Three insulated motor leads, each 2.5 mm thick, leave an aluminium housing through a milled window, and its edges would cut them in time. Protect them.

The window is 14 by 10 mm with 4 mm corner radii. Measured down from the housing's flat outer face, the wall is 5.7 mm thick at its thinnest. The leads pass side by side at 2.6 mm pitch along the window's longer side. Nothing may stand out below the wall. A closed terminal box covers the window, so this part needn't seal. It sees vibration and the heat of the winding, and it goes in after the leads are through, and must stay in place when they are pulled. 12,000 a year.

Silicone stands the winding's heat and is soft enough to push in by hand, so the part is pressed in one piece and needs no fastener, only adhesive.

A sleeve 1.2 mm thick lines the window. It is 0.4 mm larger than the window each way, which keeps it in place while its adhesive cures, but wouldn't hold it against a pull. The squeeze shortens the sleeve's girth by 1.26 mm in 39, or 3.3%; in silicone of about 2 MPa and a section of 1.2 by 5 mm that is 0.4 N round the sleeve, 2.5 N in all against the window, and so about 2.5 N of grip at best. A hand's pull on the leads could overcome that. So the sleeve's outside and the lip's underside are coated with neutral-cure silicone adhesive as it goes in, and that cures before the leads are pulled: over some 200 mm² even 0.2 MPa holds 40 N. It reaches 5 mm down, which keeps it inside the 5.7 mm wall. But that leaves the last 0.7 mm of the window bare, and more where the wall is thicker, so a lead that bends sharply aside under the wall can still rub on the inner edge. The housing's designer is therefore asked to round that edge to 0.5 mm, before the leads go through; the sleeve ends at least 0.2 mm above the rounding. The free opening is 12 by 8 mm; three leads in a row take 7.7 mm, so they pull through easily.

On the outer face a lip 1 mm thick reaches 0.8 mm past the window's edge and sets the depth. A 0.4 mm chamfer round the lower end helps the sleeve start into the window.

The part in build123d (millimetres):

```python
"""Lead grommet. Lines the housing's window, bonded in with neutral-cure silicone; z = 0 is the underside of its lip."""

from build123d import *

WINDOW_W = 14
WINDOW_L = 10
WINDOW_R = 4
GROMMET_WALL, GROMMET_L, GROMMET_LIP, GROMMET_FIT = 1, 5, 0.8, 0.4

with BuildPart() as grommet:
    for grown, height in ((GROMMET_FIT / 2, -GROMMET_L), (GROMMET_LIP, GROMMET_WALL)):
        with BuildSketch():
            RectangleRounded(WINDOW_W + 2 * grown, WINDOW_L + 2 * grown, WINDOW_R + grown)
            RectangleRounded(WINDOW_W - 2 * GROMMET_WALL, WINDOW_L - 2 * GROMMET_WALL, WINDOW_R - GROMMET_WALL, mode=Mode.SUBTRACT)
        extrude(amount=height)
    chamfer(grommet.faces().sort_by(Axis.Z)[0].outer_wire().edges(), 0.4)

result = grommet.part
```
